Each removable wing of a small aircraft has a tab that enters the fuselage's wing stub, where one screw holds it. This part receives the tab. Lift goes through other members; here only an outward pull of about 25 N counts, from a wing of some 0.17 kg at 15 g.

Datum: the screw's axis and the tab's underside; y points outboard.

- Tab: 10 wide, 5 high, its end at y = -5. It slides in along y, often, and by feel. A tube already guides the wing then, and a pin joins it once the tab is 2 mm in. It must not fight them.
- End rib of the stub: plywood, y = 7 to 9, with an opening cut to suit.
- M3 x 6 button-head screw with a nylon patch, from below into a threaded insert in the tab, its head seated 2 mm under the tab. A 7 mm hole in the skin gives access.
- Two per aircraft, 120 a year.

The tube and pin locate the wing, so this socket must only hold it. The passage is 10.5 x 5.5 mm, which gives the tab 0.25 mm play on every side, and its mouth has a 0.4 mm chamfer to help it in.

PA12, powder-printed, gives passage, flange and screw seat in one piece without a tool. The walls are 1.2 mm. The spigot of 12.9 x 7.9 mm passes through the rib and ends flush with its outer face. A flange lies on the rib's inner face, so an outward pull presses it against the wood and doesn't peel the glue.

Under the tab the floor is thickened to 1.75 mm and ends 2 mm below the tab, where the screw's head seats. The screw passes through a 3.4 mm hole. It is turned only until its head touches the floor, and its nylon patch keeps it there: tightened hard, it would draw the tab down through its 0.25 mm of play, against tube and pin. A screw that turns in without drag is replaced. At 25 N it bears on the floor with 25 / (3 x 1.75) = 4.8 MPa, little for PA12.

CAD program (build123d, mm):

```python
"""Tab socket. Its spigot sits in the stub rib; the tab has play all round in it, and a lead-in."""

from build123d import *

BULKHEAD = 2
ROOT_Y = 110
TAB = (10, 5, 14)
TAB_SCREW_Y = 101
TAB_PLAY = 0.25
SOCKET_WALL = 1.2
HIGH = (Align.CENTER, Align.CENTER, Align.MAX)


def slab(x0, x1, y0, y1, z0, z1):
    return Solid.make_box(abs(x1 - x0), abs(y1 - y0), abs(z1 - z0), Plane((min(x0, x1), min(y0, y1), min(z0, z1))))


mouth, half, low, high = ROOT_Y - TAB_SCREW_Y, TAB[0] / 2 + TAB_PLAY, -TAB_PLAY, TAB[1] + TAB_PLAY
with BuildPart() as socket:
    add(slab(-half - SOCKET_WALL, half + SOCKET_WALL, -5, mouth, low - SOCKET_WALL, high + SOCKET_WALL))
    add(slab(-half - 4, half + 4, mouth - BULKHEAD - 1.2, mouth - BULKHEAD, -2, high + 4))
    add(slab(-half - SOCKET_WALL, half + SOCKET_WALL, -5, mouth - BULKHEAD, -2, low))
    add(slab(-half, half, -6, mouth, low, high), mode=Mode.SUBTRACT)
    chamfer(socket.faces().sort_by(Axis.Y)[-1].inner_wires()[0].edges(), 0.4)
    Cylinder(1.7, 2, align=HIGH, mode=Mode.SUBTRACT)

result = socket.part
```
